A satellite aerial stands on the roof of a cargo drone and needs a streamlined cover that radio signals pass through.

Datum: the aerial's centre on the roof skin; y runs aft, x outboard.

- The aerial is 28 mm in diameter and 12 mm high, 8 mm at its edge.
- The roof is a double-curved painted sheet, supplied as a surface; the cover is fixed to it for good.
- A rescue parachute's hatch has its edge at x −39, from y −12 aft. It must fly off freely.
- Air comes from the front at about 37 m/s. Hands will lean on the cover.
- Outdoors, −20 to +45 °C, rain and sun.
- 200 a year.

Metal would blind the aerial, so I form the cover from polycarbonate sheet, which also survives a knock. It is a single open shell with a 1 mm wall, so one simple forming tool makes it.

In plan it is a teardrop: the nose lies 60 mm ahead of the aerial and the tail 259 mm behind, so the air closes gently. It is about 55 mm wide at its fullest, which leaves some 13 mm to the hatch. Inside it is about 21 mm high over the aerial and clears it by at least 6 mm.

Each cross-section is a low arch whose sides lean in about 2.5° at the foot, so the shell lifts off its tool. The rim follows the roof, with 0.12 mm for adhesive, and the sheet is painted against the sun.

A bond on the shell's 1 mm edge alone would be too weak. A hand that pushes sideways with 200 N over 100 mm of the length bends the foot by about 9 N·mm per mm, which would be some 50 MPa on that edge, far more than glue on paint holds. So I set the cover in an elastic adhesive, a silane-modified polymer that doesn't craze polycarbonate, with a fillet 5 mm wide and high along both faces of the rim. The inner fillet is laid along the shell before it goes down on the roof, the outer one is smoothed after. The foot is then 11 mm wide, which brings the stress on the roof under 0.5 MPa and still leaves about 8 mm to the hatch.

The model, in CadQuery:

```python
"""Left aerial fairing, placed as on the aircraft: the aerial's centre on the roof skin is at x 245, y -214, z hull_z(245, -214, 1) + SHELL."""

import math
import cadquery as cq

BOND, SEAM = 0.12, 0.09  # an adhesive line; half of that between two half shells
SHELL = 0.46
WING_Z, TAIL_Z = 703, 420  # chord planes
NOSE_Y = -1195
TAIL_END_Y = 1625
JOINT_X = 675  # where the wings plug into the stubs
HULL = [(NOSE_Y, 0, 455, 455, 455, 3, 0.3),
        (NOSE_Y, 100, 490, 455, 385, 4, 0.4),
        (-1135, 255, 555, 468, 270, 6, 0.5),
        (-970, 355, 635, 515, 200, 8, 0.5),
        (-760, 410, 698, 580, 180, 8, 0.42),
        (-540, 428, 738, 655, 168, 7, 0.32),
        (-380, 432, 757, WING_Z, 160, 5, 0.2),
        (-270, 430, 764, WING_Z, 155, 4, 0.15),
        (-50, 422, 768, WING_Z, 146, 3.5, 0.12),
        (170, 400, 760, WING_Z, 142, 3, 0.12),
        (300, 375, 746, WING_Z, 140, 3, 0.12),
        (520, 338, 712, 600, 138, 3, 0.15),
        (760, 316, 660, 450, 145, 3.2, 0.2),
        (940, 298, 612, TAIL_Z, 185, 3.2, 0.22),
        (1120, 245, 552, TAIL_Z, 255, 3, 0.22),
        (1300, 180, 492, TAIL_Z, 330, 2.6, 0.2),
        (1430, 100, 468, TAIL_Z, 368, 2.2, 0.1),
        (1510, 50, 466, TAIL_Z, 374, 2, 0),
        (TAIL_END_Y, 44, 464, TAIL_Z, 376, 2, 0)]
STUB_TIP, STUB_ROOT = (690, 200), (420, 250)  # the stub's loft closes past the joint, and fades into the roof: x, length
WING_END = 2700
WING_ROOT, WING_TIP = (0, -250, 194, 46, 24), (WING_END, 0, 167, 11, 7)  # x, leading edge, trailing edge, height above and below the chord
FOIL_FULLNESS = (0.96, 0.48, 0.42, -0.08)  # a laminar section, thickest at 38% of the chord
COVER = 1
AERIAL_FAIRING = (242, 258, -274, 45, 27, 22)  # x at the nose and at the tail, y from and to, half width, height
BLISTER_DRAFT = 0.035


def between(table, at):
    """The row of a table at a value of its first column."""
    k = min(max(sum(row[0] <= at for row in table), 1), len(table) - 1)
    a, b = table[k - 1], table[k]
    return tuple(u + (v - u) * (at - a[0]) / (b[0] - a[0]) for u, v in zip(a, b))


def faired(rows, times=7):
    """Close rows on the cubic curve that the control rows span."""
    for _ in range(times):
        middles = [tuple((u + v) / 2 for u, v in zip(a, b)) for a, b in zip(rows, rows[1:])]
        eased = [tuple((u + 2 * v + w) / 4 for u, v, w in zip(*three)) for three in zip(middles, rows[1:], middles[1:])]
        rows = [rows[0], *(row for pair in zip(middles, eased) for row in pair), middles[-1], rows[-1]]
    return rows


def crossing(inside, near, far):
    """Where inside() ends, between near and far."""
    for _ in range(20):
        middle = (near + far) / 2
        near, far = (middle, far) if inside(middle) else (near, middle)
    return near


def steps(first, last, count):
    return [first + (last - first) * k / count for k in range(count + 1)]


HULL_LINES = faired(HULL)


def fullness(along):
    """An aerofoil's height over that of an ellipse; along is -1 at the leading edge and 1 at the trailing edge."""
    along = min(max(along, -1), 1)
    return FOIL_FULLNESS[0] - sum(c * along ** (k + 1) for k, c in enumerate(FOIL_FULLNESS[1:]))


def wing_row(x):
    return between([WING_ROOT, WING_TIP], x)


def chine(y):
    return between(HULL_LINES, y)[3]


def hull_column(x, y, side):
    """Says for a height above (side 1) or below the chine whether it lies inside the fuselage or its blended wing stubs."""
    _, wide, crown, mid, keel, sharp, lean = between(HULL_LINES, y)
    _, lead, trail, over, under = wing_row(abs(x) - JOINT_X)
    square = min(sharp - 2, 1)
    deep, sharp, lean, arch = (crown - mid, sharp, lean, 0.3 * square) if side > 0 else (mid - keel, 2 + 2 * square, 0.27 * square, 0.1 * square)
    across, along = abs(x) / wide, (2 * y - lead - trail) / (trail - lead)
    stub = along ** 2 + (max(abs(x) - STUB_TIP[0], 0) / STUB_TIP[1]) ** 3 + (max(STUB_ROOT[0] - abs(x), 0) / STUB_ROOT[1]) ** 3
    thick, spread = (over if side > 0 else under) * fullness(along), 1.25 + 0.55 * math.tanh(along)
    thick *= 1 + (0.8 if side > 0 else 2.5) * (max(600 - abs(x), 0) / 200) ** 2 * (side < 0 or max(min(along, 1), 0) ** 2)

    def inside(high):
        high = max(high - SEAM, 0)
        up = high / deep
        body = ((across * (1 + lean * (math.hypot(up, 0.15) - 0.15))) ** sharp + (up * (1 + arch * across ** 2)) ** sharp) ** (1 / sharp)
        wing = math.sqrt(stub + (high / thick) ** 2)
        return max(1 - (body - 1) / 0.42, 0) ** 3 + max(1 - (wing - 1) / spread, 0) ** 3 > 1
    return inside


def hull_z(x, y, side):
    """The height of the fuselage's inner mould line, on top (side 1) or underneath."""
    return chine(y) + side * crossing(hull_column(x, y, side), 0, 700)


def grown(net, by, up):
    """A net of sections moved outward. Rims stay on the parting; the end sections are tips."""
    out = []
    for i, arc in enumerate(net):
        before, after, row = net[max(i - 1, 0)], net[min(i + 1, len(net) - 1)], []
        for j, point in enumerate(arc):
            rim = j in (0, len(arc) - 1)
            along = up * (-1 if j else 1) if rim else arc[j + 1] - arc[j - 1]
            onward = (after[j] - before[j]).normalized()
            normal = along.cross(onward).normalized()
            if rim and abs(onward.y) > 1e-6:
                normal += up * (normal.y * onward.dot(up) / onward.y)
            row.append((point, normal))
        out.append(row)
    middle = out[len(out) // 2]
    by *= math.copysign(1, middle[len(middle) // 2][1].dot(up))
    moved = [[p + n * by for p, n in row] for row in out]
    for i in (0, -1):
        face = (net[i][-1] - net[i][0]).cross(up).normalized()
        tipward = math.copysign(1, sum(n.dot(face) for _, n in out[i]))
        moved[i] = [p + (n + up * (out[i][0][1] - n).dot(up) + face * (tipward - n.dot(face))) * by for p, n in out[i]]
    return moved


def curve(points):
    return cq.Edge.makeSpline(points, parameters=list(range(len(points))))


def strakes(wires):
    """The side faces of a loft, five sections at a time, which keeps a long surface fair."""
    return [face for k in range(0, len(wires) - 1, 4)
            for face in cq.Solid.makeLoft(wires[k:k + 5]).Faces() if face.geomType() != "PLANE"]


def skin(net, wall, up):
    """A skin of even thickness laid over a net."""
    outer = grown(net, wall, up)
    wires = [cq.Wire.assembleEdges([curve(a), cq.Edge.makeLine(a[-1], b[-1]), curve(b[::-1]), cq.Edge.makeLine(b[0], a[0])])
             for a, b in zip(outer, net)]
    ends = [cq.Face.makeRuledSurface(curve(outer[k]), curve(net[k])) for k in (0, -1)]
    return cq.Solid.makeSolid(cq.Shell.makeShell([*strakes(wires), *ends]))


def blister_net(sizes, host):
    """A slim fairing on a surface of height host(x, y)."""
    x0, x1, y0, y1, wide, high = sizes
    net = []
    for t in steps(0.003, math.pi - 0.003, 20):
        part = (1 - math.cos(t)) / 2
        x, y = x0 + (x1 - x0) * part, y0 + (y1 - y0) * part
        size = math.tanh(3 * math.sin(t)) * (1.1 - 0.7 * part)
        rise = high * size * min(10 * size, 1) ** 2
        arc = []
        for a in steps(0, math.pi, 10):
            u = x + wide * size * math.cos(a) * (1 - BLISTER_DRAFT * math.sin(a))
            arc.append(cq.Vector(u, y, host(u, y) + rise * math.sin(a)))
        net.append(arc)
    return net


def roof_z(x, y):
    """The bed of a fairing on the fuselage's roof."""
    return hull_z(x, y, 1) + SHELL + BOND


def make_left_aerial_fairing():
    """Bonded with a fillet of elastic adhesive, 5 wide and high, along both faces of its rim, which isn't drawn."""
    return cq.Workplane(obj=skin(blister_net(AERIAL_FAIRING, roof_z), COVER, cq.Vector(0, 0, 1)))


result = make_left_aerial_fairing()
```
